Three spindles turn the blades under a mower's deck at 3,840 rpm; 9,000 shafts are needed a year. Heights run up from the lower face of the lower bearing. Two 25 × 52 × 15 mm ball bearings sit at 0 to 15 mm and 105 to 120 mm, with a loose spacer between their inner rings. A pulley with a 25 mm bore and a hub from 120 to 155 mm stands on top, driven by an 8 × 7 × 25 mm key; an M20 nut clamps the stack. The blade's upper face lies at -32.5 mm. The blade is 5 mm thick with a 16.3 mm hole, and is held by an M16 × 35 bolt over a 4 mm washer. If one blade takes all the power, the torque is 46 N·m. The belt pulls sideways with up to 2 kN at 150 mm. Stones strike the blades.

The stack of bearings, spacer and pulley needs one straight 25 mm journal with a shoulder below it. The nut then clamps everything against that shoulder, which is 32 mm in diameter.

The journal is ground to 25.01 mm, a light press in the bearings. It ends at 152 mm, 3 mm inside the pulley's hub, so the nut bears on the hub and not on the shaft. These 3 mm alone are too short for the M20 thread to run out in, as its 2.5 mm pitch needs about 6 mm: the nut could jam before it clamps the stack. A relief groove from 152 to 157 mm therefore lets the threading tool run clear. It is 16.4 mm in diameter, just under the thread's 16.9 mm core, and reaches 2 mm into the nut, which so meets only full thread. The belt acts 37.5 mm above the upper bearing's middle: 75 N·m, or 49 MPa in a 25 mm shaft.

At the bottom the shaft widens to a 44 mm face, which supports the blade well outside its hole. The M16 thread is 31 mm deep; the bolt uses 26.

C45 gives strength for blade strikes. The shaft is turned from bar, tapped, milled for the key, ground on the journal and zinc-plated with the journal masked: 8 µm of zinc would bring it to 25.026 mm, and k5 ends at 25.011 mm.

CAD program (CadQuery, mm):

```python
"""Spindle shaft."""

import cadquery as cq

PLATE = 5
BORE = 25
DECK_Z = 195
CUT_Z = 82.5
BLADE_TAP = 31
BLADE_DRILL = 40
FLANGE_Z = 75
HOUSING_Z = DECK_Z - FLANGE_Z
HOUSING_L = 120
NOSE_Z, JOURNAL = CUT_Z + PLATE - HOUSING_Z, BORE + 0.01  # k5
PULLEY_HUB = 35
RELIEF_D, RELIEF_W = 16.4, 5  # groove in which the M20 thread runs out
KEY_W, KEY_H, KEY_L, KEY_Z, KEY_FLOOR = 8, 7, 25, HOUSING_L + 16, BORE / 2 - 4  # DIN 6885 A


def turned(*points):
    """Revolves an outline of (r, z) about Z."""
    return cq.Workplane("XZ").polyline(points).close().revolve(360, (0, 0, 0), (0, 1, 0))


def blind_thread(d, pitch, tapped, drilled, mouth):
    core = (d - pitch) / 2
    return turned(
        (0, mouth),
        (d / 2, mouth),
        (d / 2, mouth + tapped),
        (core, mouth + tapped),
        (core, mouth + drilled - 0.6 * core),
        (0, mouth + drilled),
    )


def journal(d, z):
    """Outline of a bearing journal from 0 to z, with a relief groove and an M20 end above it."""
    groove = [(RELIEF_D / 2, z), (RELIEF_D / 2, z + RELIEF_W)]
    return [(d / 2, 0), (d / 2, z - 1), (d / 2 - 1, z), *groove, (10, z + RELIEF_W), (10, z + 26), (8, z + 28), (0, z + 28)]


SPINDLE = [(0, NOSE_Z), (22, NOSE_Z), (22, NOSE_Z + 10), (16, NOSE_Z + 16), (16, 0), *journal(JOURNAL, HOUSING_L + PULLEY_HUB - 3)]


def make_key():
    return (
        cq.Workplane("YZ")
        .workplane(offset=KEY_FLOOR)
        .center(0, KEY_Z)
        .slot2D(KEY_L, KEY_W, 90)
        .extrude(KEY_H)
    )


result = (
    turned(*SPINDLE)
    .cut(blind_thread(16, 2, BLADE_TAP, BLADE_DRILL, NOSE_Z))
    .cut(make_key())
)
```
